A hydraulic oil tank sits under a machine's cover and is filled through a hole in that cover. It needs a filler neck.

- The tank's top is 2 mm steel sheet with a round hole of 42.4 mm.
- The cover's outer face is 175 mm above the tank's top. Its hole is 100 mm across, centred over the tank's hole.
- A bought breather cap, 54 mm across with an M42 × 1.5 female thread, closes the neck. It screws on by 12 mm and stands 22 mm above the neck's end.
- The cap must stay below the cover, safe from branches, but within 30 mm of its outer face so that fingers can turn it.
- The joint to the tank must hold oil when the machine tilts.
- We need 200 a year.

A straight piece of tube is enough. Its outside is 42 mm, so the cap's thread can be cut straight onto it and it also fits the tank's hole. It is mild steel like the tank, sawn to length, threaded at the top and welded round the hole for an oil-tight joint.

The wall is 3 mm. The thread takes about 0.9 mm of that, which leaves 2 mm under its root, as much as the tank's own sheet. The bore is 36 mm, wide enough for a funnel.

Length follows from the cap. At 135 mm, with 2 mm of it in the tank's sheet, the neck ends 133 mm above the tank and the cap's top lies at 155 mm. That is 20 mm below the cover's outer face: sheltered, yet within reach, with 23 mm round the cap for fingers.

CAD program (build123d, mm):

```python
"""Oil neck. It stands on z = 0, its lower end, which lies 2 mm below the tank's top, flush with the sheet's underside; the thread is cut at the upper end."""

from build123d import *

LEAD_IN = 0.8
NECK_H = 135
OIL_NECK_D = 42
OIL_PIPE_WALL = 3


def steps(start, rows, lead=LEAD_IN):
    """The outline (r, z) of a row of (diameter, z where it ends), chamfered at both ends; a bore has a negative lead."""
    points, z = [], start
    for d, end in rows:
        points += [(d / 2, z), (d / 2, end)]
        z = end
    (r0, z0), (r1, z1) = points[0], points[-1]
    first = [(r0 - lead, z0), (r0, z0 + abs(lead))] if r0 and lead else points[:1]
    last = [(r1, z1 - abs(lead)), (r1 - lead, z1)] if r1 and lead else points[-1:]
    return first + points[1:-1] + last


def half_section(outside, bore=None):
    bore = bore or [(0, outside[0][1]), (0, outside[-1][1])]
    with BuildSketch(Plane.XZ) as section:
        Polygon(*outside, *bore[::-1], align=None)
    return section.sketch


def spindle(start, rows, bore=None, lead=LEAD_IN):
    """The half section of a stepped round piece; bore is one diameter, or rows like the outside's."""
    if isinstance(bore, (int, float)):
        bore = [(bore, rows[-1][1])]
    return half_section(steps(start, rows, lead), bore and steps(start, bore, -lead))


bore = OIL_NECK_D - 2 * OIL_PIPE_WALL
outside = OIL_NECK_D
width = NECK_H
lead = 0.0

with BuildPart() as ring:
    revolve(spindle(0, [(outside, width)], bore, lead), Axis.Z)

result = ring.part
```
